When a five-pin test plug is pushed into its outlet, the pins are driven backward. This part stops them. Heights start at the open ends of the pins' chambers and rise into them.

- Chambers: five, at 72° on a 26.5 mm circle, about 11.9 mm outside and 9.5 inside, each with a slot 3.5 mm wide facing outward.
- A boss on the axis, 6.4 mm wide, ends at height 3.5 and has a 2.4 mm pilot hole.
- Pin tails: 9 mm wide, ends at height 0 to 0.3, each pushing with 40 N. A 3.4 mm wire leaves each.
- Clamp screws lie in the slots from height 4.5 up.
- Three bosses of the housing, 7.4 mm wide, stand 19.5 mm from the axis, midway between chambers.
- Air path between poles at least 8 mm at 400 V; V-0 plastic.
- 5,000 a year, fitted by hand.

One screw on the axis is equally far from all five pins and from the housing's bosses, so the plate hangs from a 6.4 mm hub, 3.5 mm high. All 200 N then bends the plate round that hub. At 3.5 mm thick I get at most 49 MPa, leaving out the ribs and hoop stiffness, and PA6-GF30 V0 stands about twice that.

The outline is a 14.5 mm radius with an ear under each tail. Between the ears it clears the housing's bosses by 1.3 mm. A 6 mm hole passes each wire and leaves a ring for the tail to push on.

Five ribs, 1.5 mm thick and 2.5 high, stand up between the chambers, so air from one tail to the next must go round them. A tongue in each slot stops the plate turning and ends 2 mm below the clamp screw. The back is flat and serves as the mould's parting face.

The part in OpenSCAD (millimetres):

```openscad
// Pin retainer. Shuts the pins in; a tongue enters each chamber's slot.
// z = 0 is the flat back; the brief's height 0 is at z = 3.5.

$fn = 96;

DRAFT = 0.5;
PIN_CIRCLE_R = 13.25;
POLES = [90, 162, 234, 306, 18]; // PE, L1, L2, L3, N
TAIL_D = 9;
FLOAT = 0.1;
SLOT_W = 3.3;
RETAINER_T = 3.5;
RETAINER_EAR_R = 6.5;
HUB_H = 3.5;
TONGUE_T = 1.4;
TONGUE_H = 2.5;
WIRE_HOLE = 6;
RETAINER_R = 14.5;
BARRIER_REACH = 14.3;
BARRIER_H = 2.5;
SCREW_HOLE = 3.2;
BOSS_D = 6.4;
RIB_T = 1.5;

PLATE_DRAFT = 1;
PLATE_FILLET = 1.5;
eps = 0.01;

module drafted_cylinder(r, h, draft) {
    cylinder(r1 = r, r2 = r - h * tan(draft), h = h);
}

// Fills the corners between an ear on the x axis and the disc
module ear_fillets() {
    reach = RETAINER_R + PLATE_FILLET;
    ear_reach = RETAINER_EAR_R + PLATE_FILLET;
    a = acos((pow(reach, 2) + pow(PIN_CIRCLE_R, 2) - pow(ear_reach, 2))
             / (2 * reach * PIN_CIRCLE_R));
    x = reach * cos(a);
    y = reach * sin(a);

    difference() {
        linear_extrude(RETAINER_T)
            polygon([[0, 0], [x, -y], [PIN_CIRCLE_R, 0], [x, y]]);
        for (side = [-1, 1])
            translate([x, side * y, -eps])
                cylinder(
                    r1 = PLATE_FILLET - eps * tan(PLATE_DRAFT),
                    r2 = PLATE_FILLET + (RETAINER_T + eps) * tan(PLATE_DRAFT),
                    h = RETAINER_T + 2 * eps
                );
    }
}

module plate() {
    drafted_cylinder(RETAINER_R, RETAINER_T, PLATE_DRAFT, $fn = 192);
    for (angle = POLES)
        rotate(angle) {
            translate([PIN_CIRCLE_R, 0, 0])
                drafted_cylinder(RETAINER_EAR_R, RETAINER_T, PLATE_DRAFT);
            ear_fillets();
        }
}

module boss() {
    drafted_cylinder(BOSS_D / 2, HUB_H, DRAFT);
}

// Barriers between the chambers lengthen the air path from pin to pin
module barriers() {
    inset = 2 * BARRIER_H * tan(DRAFT);
    for (angle = POLES)
        rotate(angle + 180)
            translate([BARRIER_REACH / 2, 0, 0])
                linear_extrude(
                    BARRIER_H,
                    scale = [1 - inset / BARRIER_REACH, 1 - inset / RIB_T]
                )
                    square([BARRIER_REACH, RIB_T], center = true);
}

module tongues() {
    for (angle = POLES)
        rotate(angle)
            translate([
                PIN_CIRCLE_R + TAIL_D / 2 + 2 * FLOAT,
                -(SLOT_W - 2 * FLOAT) / 2,
                0
            ])
                cube([TONGUE_T, SLOT_W - 2 * FLOAT, TONGUE_H]);
}

module wire_holes() {
    for (angle = POLES)
        rotate(angle)
            translate([PIN_CIRCLE_R, 0, -eps])
                cylinder(d = WIRE_HOLE, h = RETAINER_T + HUB_H + 2 * eps);
}

module screw_hole() {
    translate([0, 0, -eps])
        cylinder(d = SCREW_HOLE, h = RETAINER_T + HUB_H + 2 * eps);
}

difference() {
    union() {
        plate();
        translate([0, 0, RETAINER_T]) {
            boss();
            barriers();
            tongues();
        }
    }
    wire_holes();
    screw_hole();
}
```
